Each leg of a feed gantry has a roller chain between two 25 mm shafts 1,878 mm apart. A back plate stands behind it. This part covers the front and sides of one half; a second one, turned round, covers the rest. Origin: the near shaft's axis on the back plate, x along the chain, y across.

- Chain: reaches 42.5 mm each side of the centre line. At x = 180 a tensioner reaches y = 72.5.
- Supports: two posts 45 mm high with M8 threads, at (300, 60) and (850, -60).
- The shaft passes through at x = 0, and the guard must come off with the shaft in place.
- A separate cap closes the end beyond the shaft, with its wall at x = -57. On the lower half the cap needs an M6 thread in this part, at (-35, 58) on one leg and (-35, -58) on the other.
- Fingers must be kept out; air is damp and dusty.
- Needed: 600 a year.

This is a long shallow lid, so it is one laser-cut blank of 1.5 mm steel with both edges folded on the brake, then painted.

It is 160 mm wide. Inside, that leaves 78.5 mm to each side of the centre line, 6 mm past the tensioner. The sides are 46 mm deep overall, so they end 0.5 mm short of the back plate and the posts take the bolts' clamping, not the sheet edges.

The length runs from x = -55 to 938, 1 mm short of half way, so two guards meet without fouling. A notch 36 mm wide, open at the end, lets the guard go on and off past the shaft with 5.5 mm round it; the cap closes what it leaves.

Two 9 mm holes match the posts. Two 8.7 mm holes take a press-in M6 nut on either side, so one blank serves both legs.

CAD program (CadQuery, mm):

```python
"""Chain guard. Here z = 0 is its outer face, and the back plate lies at z = -46.5."""

from math import hypot
import cadquery as cq

SIDES = (-1, 1)
CLEAR = {4: 4.5, 5: 5.5, 6: 6.6, 8: 9, 10: 11, 12: 13.5}  # clearance holes, ISO 273
BEND_R = 2
TRUSS_Z = 1900
BLOCK_H = 36.5
LINE_Y = 160
SHAFT_Z = TRUSS_Z - BLOCK_H
RAIL_TUBE = (30, 50, 3)
FOOT = (220, 60, 6)
WHEELBASE = 1130
TREAD_D = 150
FOOT_T = FOOT[2]
RAIL_TOP = FOOT_T + RAIL_TUBE[1]
AXLE_Z = RAIL_TOP + TREAD_D / 2
GUARD_W = 160
GUARD_H = 46
GUARD_T = 1.5
GUARD_PAST = 55
GUARD_NOTCH = 36
GUARD_POSTS = [(300, 60), (850, -60)]  # outside both strands, which the tensioners push inward
CAP_HOLES = [(-35, side * 58) for side in SIDES]
LEG_CHAIN_L = hypot(LINE_Y + WHEELBASE / 2, SHAFT_Z - AXLE_Z)
GUARD_L = GUARD_PAST + LEG_CHAIN_L / 2 - 1
CLINCH_HOLE = {4: 5.4, 6: 8.7}


def bar(width, height, radius):
    """A bar along the guard, standing on the guard's open side, with its two long top edges rounded."""
    return (
        cq.Workplane("XY", origin=(-GUARD_PAST, 0, -GUARD_H))
        .box(GUARD_L, width, height, centered=(False, True, False))
        .edges("|X and >Z")
        .fillet(radius)
    )


def trough(width, height, thickness, radius):
    """A sheet with its outer face on top and both edges folded down."""
    return bar(width, height, radius + thickness).cut(bar(width - 2 * thickness, height - thickness, radius))


result = (
    trough(GUARD_W, GUARD_H, GUARD_T, BEND_R)
    .copyWorkplane(cq.Workplane("XY"))
    .pushPoints([(-GUARD_PAST, 0)])
    .slot2D(2 * GUARD_PAST + GUARD_NOTCH, GUARD_NOTCH)
    .cutBlind(-GUARD_T)
    .copyWorkplane(cq.Workplane("XY"))
    .pushPoints(GUARD_POSTS)
    .hole(CLEAR[8])
    .copyWorkplane(cq.Workplane("XY"))
    .pushPoints(CAP_HOLES)
    .hole(CLINCH_HOLE[6])
)
```
